- Fixed core of a drone's outrunner motor: it joins stator and bearings to the mount.
- Datum: the mount's top face, on the motor's axis, heights upward.
- Mount: 20.1 mm pilot hole; four M4 screws from below on a 30 mm circle, at 45° to the mount's long centreline, reaching 7.5 mm up. The mount is 46 mm wide. Three leads rise about that centreline, 25.5 mm from the axis.
- Stator: bore 38 mm, from 5 to 20 mm, with a flat 18.25 mm from the axis, on the leads' side, that sets its angle. Its windings reach down to 3 mm, between radii of 21 and 30 mm.
- Bearings: two, 8 × 16 × 5 mm, at 2 to 7 and 15 to 20 mm, outer rings held fast. A 13.4 mm spacer turns between them.
- The rotor's ring, 70 mm outside, turns with its lower edge at 3.1 mm.
- Thrust: 84 N upward through the lower bearing; torque 2.3 N·m.
- Air must reach the windings. Spray mist.
- 900 a year.

Bearings, stator and pilot must share one axis, so the base is a turned part, with the slots, holes and flat milled afterwards. Aluminium 6061 is light and carries the stator's heat into the mount. Black anodising guards it against the spray; the bearing seats are masked, so that they keep their size.

The bearing seats are 15.99 mm, a light press. Aluminium grows more than the bearings' steel: 60 °C above room temperature the seats have opened by 0.011 mm, which is the whole press, so the outer rings also take retaining compound. Between them an 8 mm long shoulder narrows the bore to 14 mm. The lower bearing pushes up against it with the 84 N of thrust, and the upper one rests on it. The spacer turns inside with 0.3 mm a side.

The foot is a 68 mm flange only 2.5 mm thick, which leaves 0.6 mm under the turning ring and 0.5 mm under the windings. Four curved slots at 25.5 mm radius pierce it: one passes the leads, and the two at the sides of the mount let in air.

The hub is turned 0.04 mm under the stator's bore, for adhesive. The M4 threads run 9.5 mm deep. Four 5.5 mm through holes between them save about 5 g.

The model, in CadQuery:

```python
"""Motor base. The mount's top face is at z = 14.5 (MOUNT_H), and the leads rise at +X."""

from math import cos, radians, sin
import cadquery as cq

CORE = {3: 2.5, 4: 3.3, 5: 4.2}  # tap drills
POINT = 0.3  # length of a drill's point, in diameters


def bolt_circle(d, count, start):
    return [(d / 2 * cos(radians(start + 360 * i / count)), d / 2 * sin(radians(start + 360 * i / count))) for i in range(count)]


MOUNT_H = 14.5
LEAD_X = 25.5
FOOT_PCD, FOOT_TAP, FOOT_DRILL, PILOT_D, PILOT_H = 30, 9.5, 12.5, 20, 1.5
FOOT_SCREWS = bolt_circle(FOOT_PCD, 4, 45)
BASE_D, BASE_TOP, VENT_W, VENT_ARC, BASE_POCKET_D, BASE_POCKETS = 68, 17, 6, 50, 5.5, bolt_circle(28, 4, 0)
STATOR_BORE = 38
STATOR_Z = 19.5
STACK = 15
STATOR_TOP = STATOR_Z + STACK
STATOR_FLAT = 18.2  # turns the stator's leads to their slot
BEARING_D = 16
BEARING_W = 5
BEARING_Z, BEARING_SEAT = (16.5, STATOR_TOP - BEARING_W), BEARING_D - 0.01


def turned(points):
    """A round piece, from the (radius, z) points of half its section."""
    return cq.Workplane("XZ").polyline(points).close().revolve(360, (0, 0, 0), (0, 1, 0))


def tap(m, depth, drilled):
    """The cutter for a blind tapped hole up from the origin, with the drill's point."""
    core = CORE[m]
    return turned([(0, 0), (m / 2, 0), (m / 2, depth), (core / 2, depth), (core / 2, drilled), (0, drilled + POINT * core)])


BASE_OUTSIDE = [(PILOT_D / 2 - 0.3, MOUNT_H - PILOT_H), (PILOT_D / 2, MOUNT_H - PILOT_H + 0.3), (PILOT_D / 2, MOUNT_H), (BASE_D / 2 - 0.5, MOUNT_H), (BASE_D / 2, MOUNT_H + 0.5), (BASE_D / 2, BASE_TOP),
                (STATOR_BORE / 2 + 1.5, BASE_TOP), (STATOR_BORE / 2 + 1.5, STATOR_Z), (STATOR_BORE / 2 - 0.02, STATOR_Z), (STATOR_BORE / 2 - 0.02, STATOR_TOP - 0.5), (STATOR_BORE / 2 - 0.52, STATOR_TOP)]
BASE_INSIDE = [(BEARING_D / 2 + 0.3, STATOR_TOP), (BEARING_SEAT / 2, STATOR_TOP - 0.3), (BEARING_SEAT / 2, BEARING_Z[1]), (BEARING_D / 2 - 1, BEARING_Z[1]), (BEARING_D / 2 - 1, BEARING_Z[0] + BEARING_W),
               (BEARING_SEAT / 2, BEARING_Z[0] + BEARING_W), (BEARING_SEAT / 2, MOUNT_H - PILOT_H + 0.3), (BEARING_D / 2 + 0.3, MOUNT_H - PILOT_H)]


def vent():
    """The cutter for the arc-shaped vent at +X."""
    c, s = cos(radians(VENT_ARC / 2)), sin(radians(VENT_ARC / 2))
    inner, outer = LEAD_X - VENT_W / 2, LEAD_X + VENT_W / 2
    tip_x, tip_y = LEAD_X * c - VENT_W / 2 * s, LEAD_X * s + VENT_W / 2 * c
    return (
        cq.Workplane("XY")
        .moveTo(inner * c, -inner * s)
        .threePointArc((inner, 0), (inner * c, inner * s))
        .threePointArc((tip_x, tip_y), (outer * c, outer * s))
        .threePointArc((outer, 0), (outer * c, -outer * s))
        .threePointArc((tip_x, -tip_y), (inner * c, -inner * s))
        .close()
        .extrude(BASE_TOP)
    )


part = turned(BASE_OUTSIDE + BASE_INSIDE)

for a in range(0, 360, 90):
    part = part.cut(vent().rotate((0, 0, 0), (0, 0, 1), a))

part = part.cut(
    cq.Workplane("XY")
    .box(STATOR_BORE, STATOR_BORE, STACK, centered=(False, True, False))
    .translate((STATOR_FLAT, 0, STATOR_Z))
)

part = part.cut(cq.Workplane("XY").pushPoints(BASE_POCKETS).circle(BASE_POCKET_D / 2).extrude(2 * STATOR_TOP))

for x, y in FOOT_SCREWS:
    part = part.cut(tap(4, FOOT_TAP, FOOT_DRILL).translate((x, y, MOUNT_H)))

result = part
```
